The cable leaving an SC/APC plug needs a green bend limiter that lets it turn on a 40 mm radius without kinking. From the limiter's front face, the plug offers a neck 3.7 mm across to 1.2, a bead of 4.3 to 1.8, then a crimp sleeve: 4.3 to 5.8, tapering to 3.7 at 6.6 and ending at 10.3. The 3.0 mm jacket runs on from there. The plug's grip slides back over the front 8.4 mm, with a bore 5.8 high at its tightest there. Cabinet doors allow 51 mm of length. Yearly need is 100,000, for indoor use, and it must push on by hand after crimping.

It has to stretch over a bead and then bend with the cable, so it is moulded in TPE between two slides on a core pin.

A lip of 3.7 bore, ramped on both sides, snaps behind the bead and also strips off the pin. The bore then hugs the sleeve at 4.2 on 4.3, and narrows to 3.1 for the jacket.

Outside, a 5.6 neck runs to 8.7, so the grip can slide over it. The shoulder rises to 6.7, and from there the boot tapers to 4.3 at its end, 40.7 back, where the wall is 0.6.

Twelve pairs of slots start just behind the rigid sleeve. They alternate by 90 degrees, so it bends both ways, and each slot closes up to limit the bend. Towards the tip the slots widen from 0.6 to 1.15 and the webs narrow from 2.8 to 2.0, so it softens gradually. The radius it holds under load is to be tested.

CAD program (CadQuery, mm):

```python
"""SC boot."""

import cadquery as cq

EDGE = 0.2
GAP = 0.1
JACKET_D = 3.0
TAIL_D = 3.4
TAIL_L = 4.0
SLEEVE_WALL, SLEEVE_L, SLEEVE_CONE, JACKET_GRIP_D = 0.45, 8.5, 0.8, 2.8  # it grips the jacket and leaves the buffer free to slide
SLEEVE_D, SLEEVE_END_D = TAIL_D + 2 * SLEEVE_WALL, JACKET_GRIP_D + 2 * SLEEVE_WALL
LIP_D, LIP_L, LIP_RAMP = 3.7, 1.2, 0.4
BEAD_L = 0.6
WEB_FRONT, WEB_REAR, BOOT_EDGE = 2.8, 2.0, 0.3
BOOT_BORE, BOOT_GRIP_D = JACKET_D + GAP, SLEEVE_D - GAP  # it hugs the crimp sleeve
SC_BOOT = [(5.6, 0), (5.6, 8.7), (6.7, 9.0), (4.3, 40.7)]  # a neck that the grip slides over, and a tip wall of 0.6
SC_SLOTS = [(z, 0.6 + 0.05 * i) for i, z in enumerate((10.7, 13.5, 16.3, 19.1, 21.8, 24.4, 26.9, 29.3, 31.3, 33.6, 35.5, 37.6))]


def revolved(*points):
    """The round piece through (diameter, z) points."""
    section = cq.Workplane("XZ").polyline([(d / 2, z) for d, z in points]).close()
    return section.revolve(360, (0, 0, 0), (0, 1, 0))


def sc_boot_bore():
    """The lip, with a ramp on either side, the room for the crimp sleeve, and the cable's bore."""
    sleeve_z, length = LIP_L + BEAD_L, SC_BOOT[-1][1]
    cone, end = sleeve_z + TAIL_L, sleeve_z + SLEEVE_L + GAP
    return revolved(
        (0, 0), (BOOT_GRIP_D, 0), (LIP_D, LIP_RAMP), (LIP_D, LIP_L - LIP_RAMP), (BOOT_GRIP_D, LIP_L), (BOOT_GRIP_D, cone),
        (SLEEVE_END_D, cone + SLEEVE_CONE), (SLEEVE_END_D, end), (BOOT_BORE, end + EDGE), (BOOT_BORE, length), (0, length))


first_turn = 90

widest = max(d for d, z in SC_BOOT)
boot = revolved((0, 0), *SC_BOOT, (0, SC_BOOT[-1][1])).edges(">Z").fillet(BOOT_EDGE)
for i, (z, width) in enumerate(SC_SLOTS):
    web = WEB_FRONT + (WEB_REAR - WEB_FRONT) * i / (len(SC_SLOTS) - 1)
    slot = (
        cq.Workplane("XY", origin=(0, 0, z))
        .polarArray((web + widest) / 2, first_turn + 90 * i, 360, 2)
        .rect(widest, widest)
        .extrude(width / 2, both=True)
    )
    boot = boot.cut(slot)

result = boot.cut(sc_boot_bore())
```
